Each robot has six points where a fitter finds an axis's zero position with a measuring pin just under 3 mm thick. We need a small permanent guide for that pin at each point, 6,000 a year in all. It goes into an M8 thread at least 13 mm deep, on a machined seat at least 20 mm across.

At the tightest place the heads of M10 screws, 16 mm across, stand 21 mm from its centre. At the elbow a stop pin sweeps over the guide, 21.5 mm above the seat. The fitter's gauge head needs a flat, round end to sit on, at least 15 mm above the seat. Nothing loads it beyond hand force, but it stays on the outside of the machine and gets wiped with cleaners, so its bore mustn't rust.

A 3 mm bore that must stay clean for years rules out plated steel, so I turn the guide from 303 stainless bar, which cuts freely. Everything is round and on one axis, so it comes off the lathe complete.

The M8 stud is 10 mm long and fits the shallowest 13 mm thread. A groove 2.5 mm wide and 6.2 mm across under the head lets the shoulder seat flat. The head is 16 mm across, which leaves 5 mm to the nearest screw head, and 12 mm high. Above it a 13 mm neck runs up to 20 mm, and the gauge sits on its end. That passes under the elbow's stop pin with 1.5 mm to spare.

There are no spanner flats. The fitter tightens it by gripping the head, or the neck where the M10 screws leave no room for fingers. That is enough for hand force, but not for years on a moving arm: 1.2 turns loose, the guide at the elbow meets the stop pin. So each stud gets a drop of thread-locking adhesive, on the threads next to the groove, to keep it out of the bore.

The model, in CadQuery:

```python
"""Gauge cartridge."""

import cadquery as cq

EDGE = 0.5


def make_gauge_cartridge():
    stem = cq.Workplane("XY", origin=(0, 0, -10)).circle(8 / 2).extrude(10).edges("<Z").chamfer(EDGE)
    collar = cq.Workplane("XY").circle(16 / 2).extrude(12).edges("<Z or >Z").chamfer(EDGE)
    head = cq.Workplane("XY", origin=(0, 0, 12)).circle(13 / 2).extrude(8).edges(">Z").chamfer(EDGE)
    groove = cq.Workplane("XY", origin=(0, 0, -2.5)).circle(8 / 2).circle(6.2 / 2).extrude(2.5)

    cartridge = collar.union(stem).union(head)
    cartridge = cartridge.faces(">Z").workplane(origin=(0, 0, 20)).hole(3)
    cartridge = cartridge.edges("%CIRCLE").edges(cq.selectors.RadiusNthSelector(0)).chamfer(EDGE)
    return cartridge.cut(groove)


result = make_gauge_cartridge()
```
